- Carries the idler pulley at the far end of a toothed-belt drive, and must stay put without a nut or clip.
- It sits in an aluminium fork. From the outer face of the first arm, the arms span 0 to 3 mm and 22.7 to 25.7 mm.
- The first arm has a reamed 6.00 mm eye with a small countersink; the second has a reamed 5.00 mm eye in line with it.
- Between the arms sits the idler, bought with two ball bearings and a spacer: bore 5 mm, 19.5 mm long over its inner rings.
- Slides pass close over the fork, so nothing may stand out beyond either arm.
- Radial load: up to 320 N, from two belt runs at 160 N each. The axle itself does not turn.
- Indoor air, no lubrication.
- 2,400 a year.

If the whole axle were a press fit, it would have to be forced through the bearings and could damage them. So only its head grips. The head is 6.04 mm in diameter and 3 mm long, pressed into the 6 mm eye; a 0.3 mm chamfer starts it. The shank is 4.98 mm and slides through the idler and the second eye with 0.02 mm of play.

At 25.5 mm overall, with the head flush, the far end stops 0.2 mm inside the fork. A 0.5 mm chamfer there finds the bearing bores.

Taking all 320 N at mid-span over 22.7 mm between the arms' centres gives 1,816 N mm. On a 4.98 mm shank that is 150 MPa, which 303 stainless carries. This steel also cuts freely and needs no plating, which would upset the fits. Both diameters are turned in one chucking, so they run true to each other, and the piece is parted off.

CAD program (CadQuery, mm):

```python
"""Idler axle."""

import cadquery as cq

EDGE = 0.5  # chamfer at the shank's far end
FORK_ARM = 3
AXLE_D, AXLE_PLAY, AXLE_HEAD, AXLE_PRESS, AXLE_LEAD, AXLE_L = 5, 0.02, 6, 0.04, 0.3, 25.5

head, r = (AXLE_HEAD + AXLE_PRESS) / 2, (AXLE_D - AXLE_PLAY) / 2

result = (
    cq.Workplane("XZ")
    .polyline(
        [
            (0, 0),
            (head, 0),
            (head, FORK_ARM - AXLE_LEAD),
            (head - AXLE_LEAD, FORK_ARM),
            (r, FORK_ARM),
            (r, AXLE_L - EDGE),
            (r - EDGE, AXLE_L),
            (0, AXLE_L),
        ]
    )
    .close()
    .revolve(360, (0, 0, 0), (0, 1, 0))
)
```
